Each head of a hard drive flies on an air film and must be pressed toward its disk with 15 to 25 mN by a spring that is stiff sideways. Along the arm from the pivot axis, the spring is welded to a plate 4 mm wide that ends at 21.7 mm, and the head's centre is at 30 mm, on a 0.05 mm gimbal strip that needs a point to tilt about; from the arm's face toward the disk, the plate ends at 0.15 mm, the gimbal's back lies at 0.27 and the disk at 0.55. To park, a ramp finger between 31.9 and 33.1 mm lifts the spring's end, first to 0.7 mm over the disk and then to rest at 0.55; we need 12,000,000 a year and cannot etch foil.

A soft hinge and a stiff beam are wanted in one leaf, so I stamp it from 0.05 mm stainless spring steel 301.

At 22.5 mm a window leaves two hinge legs, each 0.55 mm wide and 1.2 long. They are bent beforehand, so that flying flat gives about 20 mN. Beyond them the beam tapers, and lips folded 50° away from the disk stiffen it from 23.6 to 30.4 mm. A dimple 0.05 mm high at 30 mm is the gimbal's tilting point.

The end is a tab 0.5 mm wide, stepped 0.15 mm away from the disk. It flies about 0.47 mm over the disk, so the ramp's crest lifts it only 0.23.

At 25 mN the legs' root sees 0.025 × 8.1 / (2 × 0.55 × 0.05² / 6) = 440 MPa. The crest adds roughly 100 MPa, which hard-rolled 301 bears.

The part in FreeCAD (millimetres):

```python
"""Suspension. As it lies when the head flies. The hinge presses the dimple on the flexure with 20 mN; two lips stiffen the beam, which ends in the lift tab.
x runs along the arm from the pivot axis; z points toward the disk, from the plate's face, which lies 0.15 mm from the arm's."""

import math

import FreeCAD as App
import Part
from FreeCAD import Vector


def flanked(half):
    """A closed row of corners from its +y half."""
    return half + [(x, -y) for x, y in reversed(half)]


BEAM_T = 0.05
BEND_X = 22.5
HEAD_X = 30
TAB_X = 32.6
BEAM_SET = 0.15
LIP_LINE, LIP_R, LIP_ANGLE, LIP_L = [(23.6, 1.25), (30.4, 0.5)], 0.2, 50, 0.12
BEAM = [(20, 1.05), (20.2, 1.25), *LIP_LINE, (30.7, 0.25), (TAB_X, 0.25)]
HINGE_WINDOW = (1.2, 1.4, 0.2)
DIMPLE_D = 0.06
DIMPLE_H = 0.05
TAB_STEP = (30.8, 31.5, -0.15)


def foil(half, thickness, step, window):
    """A leaf along x, with a window and one shallow step."""
    x0, x1, rise = step
    width, length, radius = window
    section = [(0, 0), (x0, 0), (x1, rise), (2 * x1, rise)]
    section += [(x, z + thickness) for x, z in section[::-1]]
    side = [Vector(x, -2, z) for x, z in section]
    leaf = Part.Face(Part.makePolygon(side + side[:1])).extrude(Vector(0, 4, 0))
    outline = [Vector(x, y, -1) for x, y in flanked(half)]
    blank = Part.Face(Part.makePolygon(outline + outline[:1])).extrude(Vector(0, 0, 2))
    opening = Part.makeBox(width, length, 2, Vector(BEND_X - width / 2, -length / 2, -1))
    upright = [e for e in opening.Edges if abs(e.tangentAt(e.FirstParameter).z) > 0.9]
    opening = opening.makeFillet(radius, upright)
    return leaf.common(blank).cut(opening)


start = Vector(*LIP_LINE[0], 0)
along = Vector(*LIP_LINE[1], 0) - start
across = Vector(-along.y, along.x, 0).normalize()


def on_bend(radius, angle):
    """A point on the bend of the lip, at an angle from its top."""
    a = math.radians(angle)
    return start + across * (radius * math.sin(a)) + Vector(0, 0, radius * math.cos(a) - LIP_R)


run = LIP_L * math.cos(math.radians(LIP_ANGLE))
drop = LIP_L * math.sin(math.radians(LIP_ANGLE))
flare = across * run - Vector(0, 0, drop)
top = [on_bend(LIP_R + BEAM_T, a) for a in (0, LIP_ANGLE / 2, LIP_ANGLE)]
bottom = [on_bend(LIP_R, a) for a in (LIP_ANGLE, LIP_ANGLE / 2, 0)]
profile = Part.Wire(
    [
        Part.Arc(*top).toShape(),
        Part.LineSegment(top[2], top[2] + flare).toShape(),
        Part.LineSegment(top[2] + flare, bottom[0] + flare).toShape(),
        Part.LineSegment(bottom[0] + flare, bottom[0]).toShape(),
        Part.Arc(*bottom).toShape(),
        Part.LineSegment(bottom[2], top[0]).toShape(),
    ]
)
lip = Part.Face(profile).extrude(along)

dimple = Part.makeCone(
    DIMPLE_D / 2 + DIMPLE_H + BEAM_T / 2, DIMPLE_D / 2, DIMPLE_H, Vector(HEAD_X, 0, BEAM_T)
)
hollow = Part.makeCone(DIMPLE_D / 2 + DIMPLE_H, DIMPLE_D / 2, DIMPLE_H, Vector(HEAD_X, 0, 0))

beam = (
    foil(BEAM, BEAM_T, TAB_STEP, HINGE_WINDOW)
    .fuse(lip)
    .fuse(lip.mirror(Vector(0, 0, 0), Vector(0, 1, 0)))
    .fuse(dimple)
    .cut(hollow)
    .removeSplitter()
)

beyond = Part.makeBox(20, 10, 10, Vector(BEND_X, -5, -5))
outer = beam.common(beyond).rotated(Vector(BEND_X, 0, 0), Vector(0, 1, 0), -BEAM_SET)

result = beam.cut(beyond).fuse(outer).removeSplitter()
Part.show(result)
```
